A servo's second gear needs a wheel, 20,000 a year, that is driven 3.15 times slower by a hardened 13-tooth pinion (module 0.3, 20°, 4.7 mm over the tips, 8.05 mm away) and passes 0.34 N·m at stall to a 10-tooth pinion on its own axis. Above the gearbox floor, the driving teeth reach from 0.1 to 1.5 mm, on a wheel of their own, 15.1 mm across, whose top is at 0.1 mm, while a fixed tower stands on the wheel's own axis, 7.4 mm across up to 3.3 mm and ending in a bearing face at 5.0 mm; the 10-tooth pinion's end, turned to 3.25 mm, hangs from 6.7 down to 5.1 mm. Another pinion, 5.8 mm across and also 8.05 mm away, fills the height from 1.9 to 7.1 mm, and a wheel passes overhead at 7.1 mm.

The wheel is driven near the floor but must hand its torque on above the tower, so it becomes a bell. Its 41 teeth, 12.6 mm over the tips, form a 1 mm rim at the bottom, 0.4 mm below the neighbouring pinion and 0.4 mm above the driving pinion's wheel.

The skirt has little room. Its 8 mm bore clears the tower by 0.3 mm, and its 9.4 mm outside clears the neighbouring pinion by 0.45 mm. The 0.7 mm wall between them is ample: 0.34 N·m shears it by about 4 MPa. The bell is 6.2 mm high, which leaves 0.4 mm under the wheel overhead.

A 1.5 mm web closes the top. Its centre is broached to the 10-tooth form and countersunk above, where the pinion is pressed in, so teeth carry the torque. I turn the bell from 16MnCr5 in two set-ups, then broach, hob and case-harden it, to match the hardened pinion that drives it.

The part in CadQuery (millimetres):

```python
"""Second wheel, drawn from its toothed underside, z = 0, which runs 0.5 mm above the gearbox floor. Heights named Z_ are measured from the servo's underside."""

from math import acos, cos, degrees, pi, radians, sin, tan
import cadquery as cq

EDGE, LEAD_IN, PRESS = 0.1, 0.3, 0.02
OUTPUT_X = -10
STAGE_2 = 0.3, 20, (13, 41), 0.4, 4.7, 0.05
STAGE_3 = 0.3, 25, (10, 43), 0.35, 3.75, 0.04
CENTRE_X = OUTPUT_X + 10.3
OUTER_X = CENTRE_X + 8.05
WHEEL_1_T = 0.8
WHEEL_2_T = 1
WHEEL_3_T = 2.4
OUTPUT_T = 4.8
GEAR_GAP, END_PLAY, TOOTH_BEVEL = 0.4, 0.05, 0.2  # gears that pass each other keep half the gap when their end play is used up
BELL_D, BELL_BORE, BELL_WEB = 9.4, 8, 1.5
STUB_2 = (3.25, BELL_WEB + EDGE)
SOCKET_2_D = 2.65
BUSH_FLANGE_T = 0.25
Z_DECK = 19
DECK_T = 3
NEST_DEPTH = 1
Z_NEST = Z_DECK + DECK_T - NEST_DEPTH
Z_GEAR_1 = Z_NEST + BUSH_FLANGE_T + END_PLAY
Z_GEAR_2 = Z_GEAR_1 + WHEEL_1_T + GEAR_GAP
Z_OUTPUT = Z_GEAR_2 + WHEEL_2_T + GEAR_GAP
Z_GEAR_TOP = Z_OUTPUT + OUTPUT_T + GEAR_GAP + WHEEL_3_T
PINION_2_FACE = WHEEL_3_T + GEAR_GAP
BELL_H = Z_GEAR_TOP - PINION_2_FACE - Z_GEAR_2


class Gear:
    def __init__(self, module, angle, teeth, shift, tip_d, thinning):
        self.module, self.angle, self.teeth = module, angle, teeth
        self.shift, self.tip_d, self.thinning = shift, tip_d, thinning


def polar(radius, angle):
    return radius * cos(radians(angle)), radius * sin(radians(angle))


def involute(angle):
    return tan(angle) - angle


def gear_pair(stage, centres):
    """A stage's pinion, and its wheel with the shift that this centre distance asks for."""
    module, angle, (few, many), shift, tip_d, backlash = stage
    pressure = radians(angle)
    working = acos(module * (few + many) / 2 * cos(pressure) / centres)
    wheel_shift = round((few + many) * (involute(working) - involute(pressure)) / 2 / tan(pressure) - shift, 3)
    wheel_tip_d = round(module * (many + 2 + 2 * wheel_shift), 1)
    return Gear(module, angle, few, shift, tip_d, backlash / 2), Gear(module, angle, many, wheel_shift, wheel_tip_d, backlash / 2)


_, WHEEL_2 = gear_pair(STAGE_2, OUTER_X - CENTRE_X)
PINION_2, _ = gear_pair(STAGE_3, OUTER_X - CENTRE_X)


def half_tooth(gear, radius):
    """Half the angle that an involute tooth spans at this radius, in degrees."""
    pitch, pressure = gear.module * gear.teeth / 2, radians(gear.angle)
    thickness = gear.module * (pi / 2 + 2 * gear.shift * tan(pressure)) - gear.thinning
    return degrees(thickness / 2 / pitch + involute(pressure) - involute(acos(min(pitch * cos(pressure) / radius, 1))))


def gear_outline(gear):
    """Involute spur teeth, the first one on +x."""
    tip, root = gear.tip_d / 2, gear.module * (gear.teeth / 2 + gear.shift - 1.25)
    foot = max(root, gear.module * gear.teeth / 2 * cos(radians(gear.angle)))
    flank = [(r, half_tooth(gear, r)) for r in (foot, (foot + tip) / 2, tip)]
    step = 360 / gear.teeth
    outline = cq.Workplane("XY").moveTo(*polar(foot, -flank[0][1]))
    for middle in (k * step for k in range(gear.teeth)):
        rise = [polar(r, middle - half) for r, half in flank]
        fall = [polar(r, middle + half) for r, half in reversed(flank)]
        gap = [polar(root, middle + turn) for turn in (flank[0][1], step / 2, step - flank[0][1])]
        outline = (
            outline.threePointArc(rise[1], rise[2])
            .threePointArc(polar(tip, middle), fall[0])
            .threePointArc(fall[1], fall[2])
        )
        if foot > root:
            outline = outline.lineTo(*gap[0])
        outline = outline.threePointArc(gap[1], gap[2])
        if foot > root:
            outline = outline.lineTo(*polar(foot, middle + step - flank[0][1]))
    return outline.close()


def tip_bevel(gear, z, size):
    """The ring that bevels the teeth's upper ends at this height; a negative size bevels their lower ends."""
    tip, run_out = gear.tip_d / 2, size * (1 + EDGE / abs(size))
    return (
        cq.Workplane("XZ")
        .polyline([(tip - abs(size), z), (tip + EDGE, z - run_out), (tip + EDGE, z)])
        .close()
        .revolve(360, (0, 0), (0, 1))
    )


def socket_points(gear, minor_d, major_d):
    """Corners of the broached socket that takes these teeth."""
    flank = [(r, half_tooth(gear, r)) for r in (minor_d / 2, (minor_d + major_d) / 4, major_d / 2)]
    tooth = [(r, -half) for r, half in flank] + flank[::-1]
    return [polar(r, k * 360 / gear.teeth + turn) for k in range(gear.teeth) for r, turn in tooth]


def socket(gear, stub, minor_d, z):
    """The room of a toothed socket for a pinion's stub, countersunk at its mouth z to centre it."""
    depth = (stub[0] - minor_d) / 2 + 2 * EDGE
    countersink = cq.Solid.makeCone(minor_d / 2 - EDGE, stub[0] / 2 + EDGE, depth, cq.Vector(0, 0, z - depth))
    return (
        cq.Workplane("XY")
        .polyline(socket_points(gear, minor_d, stub[0] - PRESS))
        .close()
        .extrude(z)
        .union(cq.Workplane(obj=countersink))
    )


result = (
    gear_outline(WHEEL_2)
    .extrude(WHEEL_2_T)
    .cut(tip_bevel(WHEEL_2, 0, -TOOTH_BEVEL))
    .union(cq.Workplane("XY").circle(BELL_D / 2).extrude(BELL_H))
    .edges(">Z")
    .chamfer(LEAD_IN)
    .cut(cq.Workplane("XY").circle(BELL_BORE / 2).extrude(BELL_H - BELL_WEB))
    .cut(socket(PINION_2, STUB_2, SOCKET_2_D, BELL_H))
)
```
